Hinges on an airship's tail turn on steel pins in aluminium lugs. This part is the bearing between them.

- Lug: 10 mm thick, bored and reamed to 12 mm.
- Pin: hardened stainless steel, 7.98 mm.
- Two lugs face each other on each pin, each with its own bearing. At one hinge in three the lugs' facing sides stay 4.1 mm apart, with 0.1 mm of that as play; at the others they stand 3 mm further apart and float. The lugs must never rub.
- Load: up to 1.8 kN across the pin.
- Motion: ±30° at up to 27°/s, all through a flight.
- Rain and frost; greased only at the yearly service.
- Twelve hinges per ship, four ships a year: 96 pieces.

Slow swinging under load with little grease suits phosphor bronze on a stainless pin. The part is turned from bar in one setting.

The body is 12.04 mm, a light press fit in the 12 mm bore, and as long as the lug is thick. The flange is 18 mm across and 2 mm thick. Two flanges face to face keep the lugs at least 4 mm apart, which leaves the 0.1 mm of play at the closer hinges, and bronze takes the end load instead of aluminium.

The bore is 8.1 mm, so the pin has 0.12 mm of clearance. That still turns after the press fit has closed the bore a little. Bearing pressure is 1,800 / (8.1 × 12) = 18.5 MPa, moderate for this bronze at such a speed. Corners are broken by 0.3 mm, which also helps the bush to start in its lug.

CAD program (CadQuery, mm):

```python
"""Fin bush."""

import cadquery as cq

LUG_T = 10
LUG_BORE = 12
HINGE_BUSH_FLANGE = 2


def make_hinge_bush():
    edge = 0.3
    flange = cq.Workplane("XY").circle(18 / 2).extrude(HINGE_BUSH_FLANGE).edges("%CIRCLE").chamfer(edge)
    shank = cq.Workplane("XY").circle((LUG_BORE + 0.04) / 2).extrude(-LUG_T).faces("<Z").edges().chamfer(edge)
    return (
        flange.union(shank)
        .faces(">Z").workplane().hole(8.1)
        .edges("%CIRCLE").edges(cq.selectors.RadiusNthSelector(0)).chamfer(edge)
    )


result = make_hinge_bush()
```
